Design the large gear that drives a drone's rotor shaft at one seventh of its motor's speed. The motor's brass pinion has 13 teeth of module 0.7 and 20° pressure angle, shifted outward by 0.3 module and 6.5 mm wide, with its axis 36.4 mm from the rotor shaft; the gear bolts to a hub with an 11 mm pilot 4.9 mm long and four M2 threads on a 19 mm circle in a 24 mm flange. It passes up to 1.1 N m at 1,470 rpm, dry and indoors, on an aircraft where every gram counts; 20 a year.

Seven times 13 gives 91 teeth, and 0.7 × (13 + 91)/2 is the 36.4 mm centre distance. The pinion is shifted out by 0.3 module, so this gear is shifted in by the same amount and the distance stays as it is.

Acetal runs dry against brass and is light. The blank is turned, drilled in a jig and hobbed. Peak torque puts 1.1 N m/31.85 mm = 35 N on the teeth, spread over a 5 mm face. That face lies inside the pinion's 6.5 mm, so a small error in endwise position costs no contact. Wear life is still to be tested.

Eight 13.5 mm holes take out weight. They leave a 3 mm rim under the tooth roots and 2.6 mm webs between them, and they stay outside the hub's flange. The 11.1 mm bore centres on the pilot, and four 2.2 mm holes pass the screws.

The model, in CadQuery:

```python
"""Main gear."""

from math import acos, cos, degrees, pi, radians, sin, tan
import cadquery as cq

M2_CLEAR = 2.2
HUB_PILOT_D = 11
HUB_PCD = 19
MODULE, BACKLASH, PRESSURE_ANGLE = 0.7, 0.1, 20
GEAR_TEETH = 91
PINION_SHIFT = 0.3
GEAR_T = 5
GEAR_WINDOWS = (8, 21, 13.5)


def polar(radius, angle):
    return (radius * cos(radians(angle)), radius * sin(radians(angle)))


def toothed_outline(teeth, shift=0):
    """Involute spur teeth, the first on +X."""
    pitch, alpha = MODULE * teeth / 2, radians(PRESSURE_ANGLE)
    base, tip, root = pitch * cos(alpha), pitch + MODULE * (1 + shift), pitch - MODULE * (1.25 - shift)
    half = (MODULE * (pi / 2 + 2 * shift * tan(alpha)) - BACKLASH) / (2 * pitch) + tan(alpha) - alpha
    radii = [root + (tip - root) * k / 3 for k in range(4)]
    flank = [(r, degrees(half - tan(acos(base / r)) + acos(base / r))) for r in radii]
    outline = cq.Workplane("XY")
    for k in range(teeth):
        middle = 360 * k / teeth
        rise = [polar(r, middle - a) for r, a in flank]
        fall = [polar(r, middle + a) for r, a in reversed(flank)]
        outline = outline.lineTo(*rise[0]) if k else outline.moveTo(*rise[0])
        outline = (
            outline.spline(rise[1:], includeCurrent=True)
            .lineTo(*fall[0])
            .spline(fall[1:], includeCurrent=True)
        )
    return outline.close()


windows, window_radius, window_d = GEAR_WINDOWS

gear = (
    toothed_outline(GEAR_TEETH, -PINION_SHIFT)
    .extrude(GEAR_T)
    .faces(">Z")
    .workplane(origin=(0, 0, GEAR_T))
    .hole(HUB_PILOT_D + 0.1)
    .polarArray(HUB_PCD / 2, 45, 360, 4)
    .hole(M2_CLEAR)
    .polarArray(window_radius, 180 / windows, 360, windows)
    .hole(window_d)
)

result = gear
```
